Two 65 kg gas cylinders are rolled on their rims into a cabinet and stand on this floor, its top 100 mm above the room's; it carries 1500 N in all and 638 N on one rim. It fits between side walls 898 mm apart and a front and back 446 mm apart, the back with 1 mm of room to move rearward, meets plinth and sides at M5 points 432 mm either side of centre, 22 and 60 mm up, and the back at 130 and 390 mm, 50 mm up, and rests on supports with legs at most 100 mm apart. Measured from its front, it takes ramp lugs 334.5 mm either side at 71 mm, a door strike's M4 studs 50 and 80 mm left of centre at 71 mm, and 2 x 10 mm rail tabs 320 mm either side at 424 mm; a door seal presses on its front edge, and 400 are made yearly.

A cylinder rolling on its rim is the worst load, because it can stand midway between two support legs. That gives 638 × 100 / 4 = 16 Nm. Spread over 100 mm of 3 mm plate, it makes 16,000 / (100 × 3² / 6) = 107 MPa. DC01 may yield at 140 MPa, and 2 mm plate would see about 240 MPa, so the floor is 3 mm.

It is laser cut and folded into a tray turned upside down, with 100 mm flanges reaching the ground on all four sides. The front flange backs the door seal and takes the plinth screws; the rear one takes four rivets. The flanges stop 6 mm short of the corners to keep the bends apart. At 897 mm wide, the tray leaves 0.5 mm at each side for sealant.

The rail slots are 3.6 × 11.6 mm, which gives each tab 0.8 mm all round. The strike's studs are clinched into 4 mm holes. Lugs and supports are welded to plain plate before powder coating.

The model, in CadQuery:

```python
"""Floor. Lies on its face, as it is folded, so its left is at +x and its top on z = 0; its front is at y = 41."""

import cadquery as cq

WIDTH = 900
BODY_DEPTH = 450
FRONT = 40
HALF, REAR = WIDTH / 2, FRONT + BODY_DEPTH
THIN, MID, THICK = 1, 2, 3  # sheet thicknesses; a bend's inside radius is one thickness unless another is given
PLINTH = 85
BACK_PLAY = 1
TRAY_PLAY = 0.5
BACK_Y = REAR - 2 * THIN - BACK_PLAY  # the back's inner face
RIVET_HOLE = 4.3
M5_HOLE = 6
SIDES = (-1, 1)
DOOR_Z = PLINTH + 2.5
CATCH_X = 65
CATCH_Y = 72
STRIKE_STUD = 4
STRIKE_HOLES = [(s * 15, 40) for s in SIDES]
REBATE = 12.5  # the doors lap the floor's front by this
FLOOR_Z = DOOR_Z + REBATE
FIX_X = HALF - 18
PLINTH_SCREWS = (22, 60)
TRAY_RIVETS_X, TRAY_RIVET_Z = (-390, -130, 130, 390), (50, 1655)
RAIL_X = 335
RAIL_W = 32
TAB_Y = -22
TAB_W = 10
TAB_PLAY = 1.6


def about(centre, points):
    return [(centre[0] + u, centre[1] + v) for u, v in points]


def upright(y):
    """The plane at y, with x across and z up; it faces the front."""
    return cq.Workplane("XZ", origin=(0, y, 0))


def folded(plane, axis, t, a, b, height, length):
    """Sheet with a flange folded up at a and at b; its bends run along the axis."""
    section = [
        (a, height), (a, 0), (b, 0), (b, height),
        (b - t, height), (b - t, t), (a + t, t), (a + t, height),
    ]
    return (
        plane.polyline(section).close().extrude(length)
        .edges(f"|{axis} and >>Z[1]").fillet(t)
        .edges(f"|{axis} and <Z").fillet(2 * t)
    )


def pierce(plane, d, points, reach=THICK):
    """Cutter for holes through the sheet that lies at the plane."""
    return plane.pushPoints(points).circle(d / 2).extrude(reach, both=True)


t = THICK
height = FLOOR_Z
rivet_z = FLOOR_Z - TRAY_RIVET_Z[0]
screws_z = [FLOOR_Z - z for z in PLINTH_SCREWS]
catch_x = CATCH_X

x, near, far = HALF - THIN - TRAY_PLAY, FRONT + THIN, BACK_Y
pan = folded(cq.Workplane("YZ", origin=(2 * t - x, 0, 0)), "X", t, near, far, height, 2 * (x - 2 * t))
pan = pan.union(folded(upright(far - 2 * t), "Y", t, -x, x, height, far - near - 4 * t))

pan = (
    pan
    .cut(pierce(upright(far), RIVET_HOLE, [(u, rivet_z) for u in TRAY_RIVETS_X]))
    .cut(pierce(upright(near), M5_HOLE, [(s * FIX_X, z) for s in SIDES for z in screws_z]))
    .cut(pierce(cq.Workplane("XY"), STRIKE_STUD, about((catch_x, CATCH_Y), STRIKE_HOLES)))
)

tab_slots = (
    cq.Workplane("XY")
    .pushPoints([(s * (RAIL_X - (RAIL_W - MID) / 2), far + TAB_Y) for s in SIDES])
    .rect(MID + TAB_PLAY, TAB_W + TAB_PLAY)
    .extrude(t)
)
pan = pan.cut(tab_slots)

result = pan
```
